- Carries one of a placing head's two nozzles down and up by 15 mm. 200 a year.
- Datum: the nozzle's axis in x; y forward from the head plate's front; z from the cross shafts. All as the slide stands at the top.
- Rail runner: face at y = 8, four M2 holes at x = ±6, z = 14.9 and 27.9.
- Nozzle motor: 20 square, 60 g, axis at y = 23, standing on z = -2. Pilot 15, M2 on a 16 square.
- A roller of 7 mm pushes down with up to 11 N. Its axis is at z = 78, it covers y = 7.5 to 11.5 and wanders from x = 5.5 to -4.8.
- Return spring: 5 mm outside, axis at x = 14, y = 3.5, pushing up at z = 30. A 3 mm stop screw runs through it.
- The other nozzle's slide moves 21 mm to the left.
- Low mass matters.

Motor, spring and roller each act in a different place, and the part must stay light. I mill it in one piece from 6061 and anodise it.

The body is a plate 4 mm thick and 20 mm wide, which leaves 1 mm to an equal slide beside it. It rises to z = 74.5, where its top edge meets the roller. That edge is flat over the full width, so the roller stays on it through the whole stroke.

At the bottom a 3 mm shelf reaches forward under the motor, with a 15.2 mm hole for the pilot. An ear 5 mm thick stands out to the right at z = 30 and reaches back over the spring. Its 3.4 mm hole lets the stop screw pass.

The runner's M2 screws are sunk in the front, because the motor stands only 1 mm before it.

The model, in CadQuery:

```python
"""Right slide."""

import cadquery as cq

CLEARANCE = {2: 2.4, 3: 3.4, 4: 4.5, 5: 5.5, 6: 6.6}
COUNTERBORE = {2: (4.4, 2.2), 3: (6.5, 3.2), 4: (8, 4.2), 5: (10, 5.2), 6: (11, 6.2)}  # diameter, depth
NOZZLE_X = 10.5
NOZZLE_Y = -23
NOZZLE_Z = -2
Z_STROKE = 15
ROCKER_Z = 78
ROLLER_D = 7
RAIL_Z = -9
RUNNER_L = 30.8
RUNNER_H = 8
RUNNER_Z = RAIL_Z + Z_STROKE + RUNNER_L / 2
RUNNER_HOLES = [(x, RUNNER_Z + z) for x in (-6, 6) for z in (-6.5, 6.5)]
SLIDE_T, SLIDE_SHELF_T, SPRING_X, SPRING_Y, EAR_Z, EAR_T = 4, 3, 24.5, -3.5, 30, 5
MOTOR_20 = 16


def z_slide(s):
    """Rides on an MGN7H runner; the roller pushes on its top, and the return spring on the ear. x is from the nozzle; y runs backward, so what lies forward of the head plate's front is negative."""
    back, front, low, top = -RUNNER_H, -RUNNER_H - SLIDE_T, NOZZLE_Z - SLIDE_SHELF_T, ROCKER_Z - ROLLER_D / 2
    ear, tip = s * (SPRING_X - NOZZLE_X), s * (SPRING_X - NOZZLE_X + 3.5)

    plate = (
        cq.Workplane("XZ", origin=(0, front, 0))
        .polyline([
            (-s * 10, low), (s * 10, low), (s * 10, EAR_Z), (tip, EAR_Z),
            (tip, EAR_Z + EAR_T), (s * 10, EAR_Z + EAR_T), (s * 10, top), (-s * 10, top),
        ])
        .close()
        .extrude(-SLIDE_T)
        .edges("|Y")
        .edges(cq.selectors.BoxSelector(
            (s * 10 - 1, front - 1, EAR_Z - 1), (s * 10 + 1, back + 1, EAR_Z + EAR_T + 1)
        ))
        .fillet(6.5)
    )
    lug = cq.Workplane("XY", origin=((s * 10 + tip) / 2, back, EAR_Z)).box(
        abs(tip - s * 10), -0.5 - back, EAR_T, centered=(True, False, False)
    )
    shelf = cq.Workplane("XY", origin=(0, NOZZLE_Y - 10, low)).box(
        20, front - (NOZZLE_Y - 10), SLIDE_SHELF_T, centered=(True, False, False)
    )

    return (
        plate.union(lug)
        .union(shelf)
        .copyWorkplane(cq.Workplane("XY", origin=(ear, SPRING_Y, EAR_Z + EAR_T)))
        .hole(CLEARANCE[3], EAR_T)
        .copyWorkplane(cq.Workplane("XZ", origin=(0, front, 0)))
        .pushPoints(RUNNER_HOLES)
        .cboreHole(CLEARANCE[2], *COUNTERBORE[2])
        .copyWorkplane(cq.Workplane("XY", origin=(0, NOZZLE_Y, NOZZLE_Z)))
        .hole(15.2, SLIDE_SHELF_T)  # NEMA 8 face
        .copyWorkplane(cq.Workplane("XY", origin=(0, NOZZLE_Y, NOZZLE_Z)))
        .rarray(MOTOR_20, MOTOR_20, 2, 2)
        .hole(2.2, SLIDE_SHELF_T)
    )


result = z_slide(1)
```
